Three of these per lamp, 60,000 a year, keep the legs of a tripod from spreading.

The outer end turns on a 4 mm screw, held at both sides by a bracket with a gap of 24.4 mm between its cheeks. The inner end meets the two other arms on the lamp's centre line, 208 mm from that screw's axis. One M4 screw with a wing nut clamps all three there, lying on one another. With the clamp undone, each arm folds against its leg.

Someone leaning on the lamp puts 58 N of pull in an arm. Nothing is meant to hang on it. The arms are seen from all sides and should look slim. They are painted, and the hinge must still turn freely. Keep the cost low.

As a tie, the arm needs little metal: 2 mm DC01 sheet, tapering from 24 mm at the hinge to 14 mm at the tip. The outer end is curled 290° into an eye of 4.5 mm bore, so no separate hinge part is needed. In the 24.4 mm gap it has 0.4 mm of play before painting.

The curl puts the arm's middle 3.25 mm above the screw's axis, so the pull also bends it. At the 4.5 mm tip hole, 58 N gives about 3 MPa of tension and 30 MPa of bending, which is safe.

A pressed rib, 155 mm long and 1.2 mm high, stiffens the span. Its 45° walls form without tearing. The ends stay flat so the three tips can stack. That is the weak spot: about 20 N down on the centre screw bends the flat ends for good.

A progressive die blanks, ribs and curls the arm.

The model, in FreeCAD:

```python
"""Spreader arm. Origin: the middle of the eye; the arm points along -x."""

import math
import FreeCAD as App
import Part
from FreeCAD import Vector

SPLAY = 17.5  # legs from plumb
HINGE_R = 38
LEG_D = 31
LEG_FACE = 7  # hinge to the outer face
LEG_END = 680
PIVOT_UP, PIVOT_OFF = 19, 6  # spreader pivot, from the leg's end and from its inner face
PIVOT_HOLE = 4.5
ARM_T, ARM_W, ARM_TIP_W, ARM_NECK, EYE_CURL = 2, 24, 14, 10, 290
RIB_L, RIB_W, RIB_H = 155, 4, 1.2
CENTRE_HOLE = 4.5
SIN, COS = math.sin(math.radians(SPLAY)), math.cos(math.radians(SPLAY))
LEG_BACK = LEG_FACE - LEG_D
PIVOT_X, PIVOT_AT = LEG_BACK - PIVOT_OFF, LEG_END - PIVOT_UP
ARM_L = HINGE_R + PIVOT_X * COS + PIVOT_AT * SIN

under = PIVOT_HOLE / 2
w, tip = ARM_W / 2, ARM_TIP_W / 2
sides = Part.makePolygon([
    Vector(-ARM_L, -tip, under),
    Vector(-ARM_NECK, -w, under),
    Vector(0, -w, under),
    Vector(0, w, under),
    Vector(-ARM_NECK, w, under),
    Vector(-ARM_L, tip, under),
])
end = Part.Arc(
    Vector(-ARM_L, tip, under),
    Vector(-ARM_L - tip, 0, under),
    Vector(-ARM_L, -tip, under),
).toShape()
arm = Part.Face(Part.Wire(sides.Edges + [end])).extrude(Vector(0, 0, ARM_T))
arm = arm.cut(Part.makeCylinder(CENTRE_HOLE / 2, ARM_T, Vector(-ARM_L, 0, under)))

# curled eye
section = Part.makePolygon([
    Vector(0, -w, under),
    Vector(0, w, under),
    Vector(0, w, under + ARM_T),
    Vector(0, -w, under + ARM_T),
    Vector(0, -w, under),
])
eye = Part.Face(section).revolve(Vector(0, 0, 0), Vector(0, 1, 0), EYE_CURL)

# embossed rib
top_r = RIB_W / 2
base_r = top_r + RIB_H
straight = RIB_L - RIB_W
x0 = -ARM_L / 2 - straight / 2
x1 = x0 + straight
section = Part.makePolygon([
    Vector(x0, -base_r, under),
    Vector(x0, base_r, under),
    Vector(x0, top_r, under + RIB_H),
    Vector(x0, -top_r, under + RIB_H),
    Vector(x0, -base_r, under),
])
rib = Part.Face(section).extrude(Vector(straight, 0, 0))
rib_ends = []
for x, turn in ((x0, 90), (x1, -90)):
    centre = Vector(x, 0, under)
    half = Part.makeCone(base_r, top_r, RIB_H, centre, Vector(0, 0, 1), 180)
    half.rotate(centre, Vector(0, 0, 1), turn)
    rib_ends.append(half)
rib = rib.multiFuse(rib_ends).removeSplitter()

result = arm.multiFuse([eye, rib.translated(Vector(0, 0, ARM_T))]).cut(rib).removeSplitter()
Part.show(result)
```
